Background: on a crane's remote head this arm hangs from the pan arm and carries the camera's tilt shaft. 60 a year, dry use.

Heights are above the tilt axis, widths from the centreline.
- Pan arm's end: 60 mm wide, top at 463.5. M6 threads ±21 at 432 and 453; 5 mm dowels ±21 at 442.5. The wires come out through a notch 22 mm wide, from 421.5 to 455.5.
- Shaft: two 25 × 37 × 7 bearings, outer faces 40 mm apart.
- Tilt drive, on the far face: pinion at 65.6, M4 screws ±25 at 91.6 and 128.6, 5 mm dowels ±25 at 109.6, M12 motor socket at 149.6.
- Stop: a 6 mm pin at radius 24, seated 7 mm deep in the far face, moves 20° each side of bottom.
- Hidden wiring, with a connector 69 × 12.5 mm and 26 mm deep, on two M3 screws 63.5 mm apart. Sockets on the edges: two M12, one M16, two M10, three M6 switches.
- Load: 12 kg, 165 mm in front of the near face.

The arm is both bracket and cable duct, so I mill it from 60 × 40 mm 6061 bar and hollow it from the near face.

The channel is 40 mm wide and 35 mm deep. It leaves a 5 mm web and two 10 mm side walls. The walls are where the drive's screws and dowels land, and they hold the edge sockets' threads. The connector leaves 9 mm above it for wires.

The load bends the arm with about 22 N·m. At the weakest section, through the middle pair of M3 cover threads in the near face, the stress is 22,000/5,450 = 4 MPa.

At the tilt axis the bar stays solid, with a bearing seat in each face, 40 mm apart. A curved groove beside the outer seat guides the stop pin.

For the pan arm's dowels there is one reamed hole and one slot, 5.05 × 6.5 mm. The slot fixes the angle and leaves the dowels' distance free, so the two arms need no matched drilling. The M6 screw heads are sunk 10 mm.

CAD program (CadQuery, mm):

```python
"""Drop arm. The origin lies on the pan axis, 647 mm above the tilt axis; z is up, the near face is at y = 165 and the far face at y = 205."""

import math
import cadquery as cq

TILT_Z = -647  # tilt axis, below the origin: through the centre of mass of the camera and what carries it
PITCH = {3: 0.5, 4: 0.7, 5: 0.8, 6: 1, 8: 1.25, 10: 1.5, 12: 1.75, 16: 2}
CLEAR = {3: 3.4, 4: 4.5, 5: 5.5, 6: 6.6, 8: 9, 10: 11, 12: 13}
COUNTERBORE = {3: 6.5, 4: 8, 5: 10, 6: 11, 8: 15, 10: 18}
LEAD = 0.5  # lead-in chamfer
RUN = 0.05  # a running or slip fit comes off the shaft by this
SEAT_FIT = 0.01
PAN_FLOOR = -100
HEAD_BEARING, HEAD_SHOULDER, BEARING_SPAN = (25, 37, 7), 34, 40  # 6805
MODULE = 0.8
WHEEL_TEETH = 128
PINION_TEETH = 36
GEAR_CENTRES = MODULE * (WHEEL_TEETH + PINION_TEETH) / 2
NECK_LENGTH = 43.5
PAN_SHOULDER = PAN_FLOOR - BEARING_SPAN
ARM_TOP = PAN_SHOULDER - NECK_LENGTH
ARM_W = 60
ARM_T = 40
ARM_Y = 165
ARM_JOINT_X = 21
ARM_JOINT_Z = (-194, -215)
ARM_WIRE_Z = -208
ARM_NOTCH_W = 22
DOWEL = (5, 12)  # locates the drives and the drop arm
DOWEL_SEAT, DOWEL_SLOT = DOWEL[1] / 2 + 1, (6.5, DOWEL[0] + RUN)  # of the pan arm's pair, one enters a reamed hole and one a slot, both as deep as DOWEL_SEAT
CHANNEL_W = 40
CHANNEL_DEEP = 35
CHANNEL_TOP = -234
CHANNEL_LOW = -560
COVER_SCREW_X = 25
DROP_COVER_SCREWS_Z = (-238, -382, -554)
SOCKET_Y, POWER_SOCKET_Z, LENS_SOCKET_Z, VIDEO_SOCKETS_Z, AXIS_SWITCHES_Z = 184, -256, -428, (-430, -460), (-335, -366, -398)
SPARE_SOCKET_Z = -286  # closed by a blanking plug
LOOM_Z = -290
LOOM_PITCH = 63.5
STOP_R = 24
STOP_GROOVE = (6.4, 7)
STOP_IDLE = 20
CASE_SCREWS = ((26, -25), (26, 25), (63, -25), (63, 25))
CASE_DOWELS = ((44, -25), (44, 25))
PINION_RELIEF = (15, 1)  # in the arm, under the bearing's inner ring
MOTOR_SOCKET_X = 84

# Sketch planes on the arm's faces, each looking outward
NEAR = cq.Workplane("XZ", origin=(0, ARM_Y, 0))  # takes (x, z)
FAR = cq.Workplane("ZX", origin=(0, ARM_Y + ARM_T, 0))  # takes (z, x)
TILT_DRIVE = cq.Workplane("ZX", origin=(0, ARM_Y + ARM_T, TILT_Z + GEAR_CENTRES))
TILT_FACE = cq.Workplane("XZ", origin=(0, ARM_Y + ARM_T, TILT_Z))  # looks into the arm
RIGHT = cq.Workplane("YZ", origin=(ARM_W / 2, SOCKET_Y, 0))  # takes (y, z)
LEFT = cq.Workplane("ZY", origin=(-ARM_W / 2, SOCKET_Y, 0))  # takes (z, y)

ARM_JOINT_POINTS = [(z, x) for x in (-ARM_JOINT_X, ARM_JOINT_X) for z in ARM_JOINT_Z]
DROP_COVER_POINTS = [(x, z) for x in (-COVER_SCREW_X, COVER_SCREW_X) for z in DROP_COVER_SCREWS_Z]
ARM_DOWEL_HOLE, ARM_DOWEL_SLOT = [(x, sum(ARM_JOINT_Z) / 2) for x in (-ARM_JOINT_X, ARM_JOINT_X)]
LOOM_SCREWS_Y = (-LOOM_PITCH / 2, LOOM_PITCH / 2)


def core_drill(m):
    return round(m - PITCH[m] + 0.01, 1)


def stepped_hole(d, depth, core, deep, angle):
    """A blind hole below the origin, with a deeper core hole and its conical end."""
    end = deep + core / 2 / math.tan(math.radians(angle))
    return (
        cq.Workplane("XZ")
        .polyline([(0, 0), (d / 2, 0), (d / 2, -depth), (core / 2, -depth), (core / 2, -deep), (0, -end)])
        .close()
        .revolve(360, (0, 0), (0, 1))
        .val()
    )


def tap(m, depth):
    """A blind thread, with its core hole three pitches deeper."""
    hole = stepped_hole(m, depth, core_drill(m), depth + 3 * PITCH[m], 59)
    return lambda place: hole.moved(place)


def ream(d, depth):
    """A blind dowel hole, with its pilot hole a little deeper."""
    hole = stepped_hole(d, depth, d - 0.2, depth + 0.6, 70)
    return lambda place: hole.moved(place)


def seat_of(bearing):
    """Diameter and depth of a bearing's seat."""
    return round(bearing[1] - SEAT_FIT, 2), bearing[2]


def stop_groove(arm, reach):
    """The stop pin's way, that many degrees to each side of straight down."""
    inner, outer = STOP_R - STOP_GROOVE[0] / 2, STOP_R + STOP_GROOVE[0] / 2
    s, c = math.sin(math.radians(reach)), math.cos(math.radians(reach))
    return (
        arm.copyWorkplane(TILT_FACE)
        .moveTo(-outer * s, -outer * c)
        .threePointArc((0, -outer), (outer * s, -outer * c))
        .tangentArcPoint((inner * s, -inner * c), relative=False)
        .threePointArc((0, -inner), (-inner * s, -inner * c))
        .tangentArcPoint((-outer * s, -outer * c), relative=False)
        .close()
        .cutBlind(STOP_GROOVE[1])
    )


def drive_holes(arm, drive, wall):
    """In an arm: the screws and dowels of a drive, room for its bearing, and its motor's socket."""
    return (
        arm.copyWorkplane(drive).pushPoints(CASE_SCREWS).cutEach(tap(4, 10), True)
        .copyWorkplane(drive).pushPoints(CASE_DOWELS).cutEach(ream(DOWEL[0], DOWEL[1] / 2), True)
        .copyWorkplane(drive).pushPoints([(0, 0)]).hole(*PINION_RELIEF)
        .copyWorkplane(drive).pushPoints([(MOTOR_SOCKET_X, 0)]).hole(12, wall)  # M12 x 1
    )


def make_drop_arm():
    seat, wide = seat_of(HEAD_BEARING)
    wall = (ARM_W - CHANNEL_W) / 2
    arm = (
        cq.Workplane()
        .box(ARM_W, ARM_T, ARM_TOP - TILT_Z, centered=(True, False, False))
        .translate((0, ARM_Y, TILT_Z))
        .edges("|Y and >Z")
        .fillet(LEAD)
        .union(cq.Workplane("XZ", origin=(0, ARM_Y, TILT_Z)).circle(ARM_W / 2).extrude(-ARM_T))
    )
    channel = (  # the wires' way
        cq.Workplane()
        .box(CHANNEL_W, CHANNEL_DEEP, CHANNEL_TOP - CHANNEL_LOW, centered=(True, False, False))
        .edges("|Y")
        .fillet(8)
    )
    notch = (
        cq.Workplane()
        .box(ARM_NOTCH_W, CHANNEL_DEEP, ARM_WIRE_Z + 12 - CHANNEL_LOW, centered=(True, False, False))
        .edges("|Y and >Z")
        .fillet(8)
    )
    arm = arm.cut(channel.union(notch).translate((0, ARM_Y, CHANNEL_LOW)))

    # Bearing seats and joint screws, with their lead-ins
    arm = (
        arm.copyWorkplane(NEAR).pushPoints([(0, TILT_Z)]).hole(HEAD_SHOULDER, ARM_T)
        .copyWorkplane(NEAR).pushPoints([(0, TILT_Z)]).hole(seat, wide)
        .copyWorkplane(FAR).pushPoints([(TILT_Z, 0)]).hole(seat, wide)
        .copyWorkplane(FAR).pushPoints(ARM_JOINT_POINTS).cboreHole(CLEAR[6], COUNTERBORE[6], 10, ARM_T)
        .faces("<Y or >Y")
        .edges("%CIRCLE")
        .filter(lambda e: e.IsClosed() and e.radius() > CLEAR[6] / 2 + LEAD)
        .chamfer(LEAD)
    )

    # The slot lies toward the other dowel: it sets the angle and leaves their distance free
    arm = (
        arm.copyWorkplane(NEAR).pushPoints([ARM_DOWEL_HOLE]).cutEach(ream(DOWEL[0], DOWEL_SEAT), True)
        .copyWorkplane(NEAR).pushPoints([ARM_DOWEL_SLOT]).slot2D(*DOWEL_SLOT).cutBlind(-DOWEL_SEAT)
    )
    arm = drive_holes(arm, TILT_DRIVE, ARM_T - CHANNEL_DEEP)
    arm = stop_groove(arm, STOP_IDLE)
    return (
        arm.copyWorkplane(NEAR).pushPoints(DROP_COVER_POINTS).cutEach(tap(3, 8), True)
        .copyWorkplane(FAR).pushPoints([(LOOM_Z + z, 0) for z in LOOM_SCREWS_Y]).hole(CLEAR[3], ARM_T - CHANNEL_DEEP)
        .copyWorkplane(RIGHT).pushPoints([(0, z) for z in (POWER_SOCKET_Z, SPARE_SOCKET_Z)]).hole(12, wall)  # M12 x 1
        .copyWorkplane(LEFT).pushPoints([(LENS_SOCKET_Z, 0)]).hole(16, wall)  # M16 x 1
        .copyWorkplane(RIGHT).pushPoints([(0, z) for z in VIDEO_SOCKETS_Z]).hole(10, wall)  # M10 x 1
        .copyWorkplane(RIGHT).pushPoints([(0, z) for z in AXIS_SWITCHES_Z]).hole(6, wall)  # M6 x 0.75
    )


result = make_drop_arm()
```
